Two of these carry the rear of a treadmill's deck, 60,000 a year in all.

- Above: a flat steel plate, 78 x 228 mm, its underside 160 mm over the floor. It has two M4 threads on a lengthwise line 36 mm from its inner edge, 72 mm behind and 64 mm ahead of its middle, reached from below only.
- Below: any household floor. The foot slides on it by itself as the slope changes, and tilts with the deck, by 2° one way and 9° the other.
- Load: up to 2.8 kN under a running footfall.
- It must not mark the floor.
- It stays within the plate's outline.

Sliding without marks asks for a smooth plastic, and the height of 160 mm for a hollow part. So the foot is injection moulded in PP with 3 mm walls, open at the top, where the steel plate closes it.

It tapers from 68 x 222 mm at the plate to 42 x 94 mm on the floor, which also gives the mould ample draft. The smallest ring of wall, just above the floor, has about 260 x 3 = 780 mm², so 2.8 kN gives 3.6 MPa against some 30 MPa at yield while the foot stands flat. Tilted, it stands on one lower edge, and the end wall there may have to take the whole load: about 42 x 3 = 126 mm², so 22 MPa before any bending, which leaves little in hand. The long side walls are more likely to buckle than to crush, and a load test has to show that they don't. It has to be done flat and at both tilts, and to show that the lower edges hold as well. The lower edges are rounded by 7 mm, so the foot can tilt and slide without catching.

The screws are reached from below through two wells, 12 mm wide at their seat. Each ends at a 3 mm floor against the plate, so short screws do.

CAD program (FreeCAD, mm):

```python
"""Rear foot."""

from math import radians, tan

import FreeCAD as App
import Part
from FreeCAD import Vector

WALL = 3  # the foot's wall
CLEAR = 4.6
FOOT_AT, FOOT_SCREWS = (318, 468, 160), (-72, 64)
FOOT_PLANS = [(34, -110, 112), (21, -56, 38)]  # half width, rear and front, at the top and on the floor


def plan(half, y0, y1, z, t):
    """A plan with rounded corners at height z, inset by t."""
    x = half - 8
    centres = [(x, y1 - 8), (-x, y1 - 8), (-x, y0 + 8), (x, y0 + 8)]
    arcs = [
        Part.makeCircle(8 - t, Vector(cx, cy, z), Vector(0, 0, 1), 90 * i, 90 * (i + 1))
        for i, (cx, cy) in enumerate(centres)
    ]
    edges = []
    for arc, following in zip(arcs, arcs[1:] + arcs[:1]):
        edges += [arc, Part.makeLine(arc.Vertexes[-1].Point, following.Vertexes[0].Point)]
    return Part.Wire(edges)


def tapered(plans, rim, top, t=0, edge=0):
    """Between the plan at the rim and another at the top, which lies below it."""
    upper, lower = (plan(*p, z, t) for p, z in zip(plans, (rim + (t > 0), top + t)))
    solid = Part.makeLoft([upper, lower], True, True)
    lowest = min(solid.Faces, key=lambda f: f.CenterOfMass.z)
    return solid.makeFillet(edge - t, lowest.Edges)


def well(x, y, seat, way, t=0, depth=70, d=11):
    """The recess in which a screw's head lies on seat; way is 1 if it opens upward. With t: that much larger."""
    return Part.makeCone(
        d / 2 + t,
        d / 2 + t + depth * tan(radians(1)),
        depth,
        Vector(x, y, seat - way * t),
        Vector(0, 0, way),
    )


def rear_foot_body(t=0):
    body = tapered(FOOT_PLANS, 0, -FOOT_AT[2], t, edge=7)
    for y in FOOT_SCREWS:
        body = body.cut(well(0, y, -WALL, -1, t, depth=150, d=12))
    return body


result = rear_foot_body().cut(rear_foot_body(WALL))
for y in FOOT_SCREWS:
    result = result.cut(Part.makeCylinder(CLEAR / 2, 5, Vector(0, y, 0), Vector(0, 0, -1)))

Part.show(result)
```
